The shell is the round wall of a bowl in which wafers are sprayed and spun dry. Volume: 120 a year.

Lengths run back from the front lip, angles from the right-hand side upward.
- Outside diameter 306, length 301; flanges are welded on at both ends.
- A rotor of 288 goes in through the front.
- An inflatable seal, 295 when vented, enters the front and swells against a round seat of 301, needed from 3 to 20.
- Seven nozzles, 12 across flats, pass at 60° and seven at 150°: the first at 86, then every 27. O-rings of 17 bore seal round them outside.
- A relief port at 90°, 39 back, needs a 12 mm opening.
- Below, a welded trough 44 wide inside runs from 49 to the rear and takes 7 l/min. The rear is the low end.
- Up to 0.12 bar inside, 70 °C, deionized water and nitrogen. No rust or trapped particles.

Deionized water, welding and cleanliness point to 316L, electropolished. A 3 mm sheet is laser cut flat with its openings, rolled and seam welded. Pressure hardly matters: 0.012 MPa × 150 / 3 is 0.6 MPa. The wall is needed for the seat, since a rolled and welded shell is not round enough for a seal. The mouth is turned to 301 after welding, which leaves 2.5 mm of metal.

A lead-in opens the lip to 304 over 3 mm, so the seal is not nicked as it enters.

The nozzle holes are 15.5. A 12 mm hexagon is 13.9 over its corners, so the nozzles stand free, and the 17 mm O-rings still land on metal.

Two drain slots 40 wide fall within the trough. One is 120 long. The other runs out through the rear edge, so no water stays at the lowest point.

The part in build123d (millimetres):

```python
"""Bowl shell. Its axis is z, which points to the front; the front lip lies at z = -21. Seen from the front, x points right and y up."""

from build123d import *

BOWL_R, BOWL_WALL = 150, 3
BOWL_OUT = BOWL_R + BOWL_WALL
LIP_Z, MOUTH_R, MOUTH_L, MOUTH_LEAD = -21, 150.5, 20, 1.5  # the seal's seat is turned after welding
REAR_PLATE_Z = -322
DRAIN_SLOTS, SLOT_W, SLOT_R = [(-140, 120), (REAR_PLATE_Z, 24)], 40, 8  # middle and length; the second runs out at the low rear edge
BOSS_HOLE = 12
RINSE_ANGLE, DRY_ANGLE = 60, 150  # one o'clock and ten o'clock
JETS, JET_PITCH, JET_FIRST = 7, 27, -107  # each fan of 65 degrees is 58 wide at the wafers' edge
NOZZLE_HOLE = 15.5
JET_Z = [JET_FIRST - k * JET_PITCH for k in range(JETS)]
VENT_ANGLE = 90
VENT_Z = -60


def outline(points, plane=Plane.XY):
    with BuildSketch(plane) as sketch:
        with BuildLine():
            Polyline(*points, close=True)
        make_face()
    return sketch.sketch


def turn(points, mode=Mode.ADD):
    """Revolves a half section of (radius, z) about z."""
    revolve(outline(points, Plane.XZ), Axis.Z, mode=mode)


def clock(angle, radius, z):
    """A place on the bowl whose z points outward and whose x points to the rear."""
    return Rot(0, 0, angle) * Location((radius, 0, z), (0, 90, 0))


MOUTH = [(BOWL_R, LIP_Z - MOUTH_L - MOUTH_LEAD), (MOUTH_R, LIP_Z - MOUTH_L), (MOUTH_R, LIP_Z - 2 * MOUTH_LEAD), (MOUTH_R + MOUTH_LEAD, LIP_Z)]

with BuildPart() as piece:
    turn([*MOUTH, (BOWL_OUT, LIP_Z), (BOWL_OUT, REAR_PLATE_Z), (BOWL_R, REAR_PLATE_Z)])
    with Locations(clock(VENT_ANGLE, BOWL_R, VENT_Z)):
        Cylinder(BOSS_HOLE / 2, 4 * BOWL_WALL, mode=Mode.SUBTRACT)
    with Locations(*[clock(angle, BOWL_R, z) for angle in (RINSE_ANGLE, DRY_ANGLE) for z in JET_Z]):
        Cylinder(NOZZLE_HOLE / 2, 4 * BOWL_WALL, mode=Mode.SUBTRACT)
    with BuildSketch(Plane.XZ):
        for z, length in DRAIN_SLOTS:
            with Locations((0, z)):
                RectangleRounded(SLOT_W, length, SLOT_R)
    extrude(amount=BOWL_OUT + 1, mode=Mode.SUBTRACT)

result = piece.part
```
